- **Job:** carry a bicycle saddle's rails on the seatpost head and let the rider set its tilt, at least 5 degrees each way. The datum is the tilt axis.
- **Rails:** two steel rods 7 mm across, 43 mm apart, centred 1.5 mm above the datum. Separate clamps press them down from above.
- **Post head:** a trough of 16 mm radius round the datum, 36 mm wide. Flat shoulders before and behind it lie 10 mm below the datum and reach 28 mm out.
- **Bolts:** two M6, upright, 19 mm before and behind the datum, running from the clamps into the head.
- **Loads:** 3 kN down over bumps, acting up to 50 mm before or behind the axis.
- **Surroundings:** rain and sweat.
- **Quantity:** 20,000 a year.

Tilt comes from a round underside rolling in the trough, with one bolt pulling against the other. The off-centre load asks one bolt for 3 kN x 50 / 19 = 7.9 kN, or 393 MPa in an M6, which calls for grade 8.8.

The part is a plate 54 mm square and 7 mm thick, with a rocker of 16 mm radius below it. With that pull, the rocker bears at about 12 MPa on the trough, which is 36 mm wide and 25 mm across its mouth. The plate's underside is 3 mm above the head's shoulders, which allows about 6 degrees each way. The bolt holes are 8 mm, so the upright bolts don't bind as the plate tips.

On top, two grooves 2 mm deep fit the 7 mm rails. I forge it in 6061-T6 with the parting at the grooves' floor, so that grooves and rocker both come from the dies. Only the two holes are drilled before anodising.

The model, in FreeCAD:

```python
"""Saddle cradle."""

import math

import FreeCAD as App
import Part
from FreeCAD import Vector

DRAFT = 3
SADDLE_BOSS_HALF = 18
RAIL_D = 7
RAIL_Y = 21.5
RAIL_Z = 1.5
ROCKER_R = 16
CRADLE_HALF = 27
CRADLE_T = 7
YOKE_X = 19
GROOVE = 2

CRADLE_PARTING = RAIL_Z - RAIL_D / 2

X = Vector(1, 0, 0)
Y = Vector(0, 1, 0)
Z = Vector(0, 0, 1)
slope = math.tan(math.radians(DRAFT))


def polygon_face(points):
    return Part.Face(Part.makePolygon(points + points[:1]))


# It rocks in the post head; a bolt before and behind holds the saddle's tilt.
boss_top = CRADLE_PARTING - 1
boss_tip = SADDLE_BOSS_HALF - ROCKER_R * slope
boss = polygon_face([
    Vector(-20, -SADDLE_BOSS_HALF, boss_top),
    Vector(-20, SADDLE_BOSS_HALF, boss_top),
    Vector(-20, boss_tip, boss_top - ROCKER_R),
    Vector(-20, -boss_tip, boss_top - ROCKER_R),
]).extrude(X * 40)
rocker = Part.makeCylinder(ROCKER_R, 2 * CRADLE_HALF, Vector(0, -CRADLE_HALF, 0), Y).common(boss)

# The plate tapers both ways from the parting, and has rounded edges below.
top = CRADLE_PARTING + GROOVE
bottom = top - CRADLE_T
flat = CRADLE_HALF - 2
rim = polygon_face([
    Vector(flat, flat, top),
    Vector(CRADLE_HALF - GROOVE * slope, flat, top),
    Vector(CRADLE_HALF, flat, CRADLE_PARTING),
    Vector(CRADLE_HALF - (CRADLE_T - GROOVE) * slope, flat, bottom),
    Vector(flat, flat, bottom),
])
side = rim.extrude(Y * (-2 * flat))
corner = rim.revolve(Vector(flat, flat, 0), Z, 90)
core = Part.makeBox(2 * flat, 2 * flat, CRADLE_T, Vector(-flat, -flat, bottom))
edging = [
    piece.rotated(Vector(0, 0, 0), Z, angle)
    for angle in (0, 90, 180, 270)
    for piece in (side, corner)
]
plate = core.multiFuse(edging).removeSplitter().Solids[0]
underside = min(plate.Faces, key=lambda face: face.CenterOfMass.z)
plate = plate.makeFillet(2, underside.Edges)

rail_grooves = [
    Part.makeCylinder(RAIL_D / 2, 80, Vector(-40, y, RAIL_Z), X)
    for y in (RAIL_Y, -RAIL_Y)
]

yoke_holes = [
    Part.makeCylinder(8 / 2, CRADLE_T, Vector(x, 0, -CRADLE_T))
    for x in (YOKE_X, -YOKE_X)
]

result = rocker.fuse(plate).removeSplitter()
for tool in rail_grooves + yoke_holes:
    result = result.cut(tool)
result = result.removeSplitter()

Part.show(result)
```
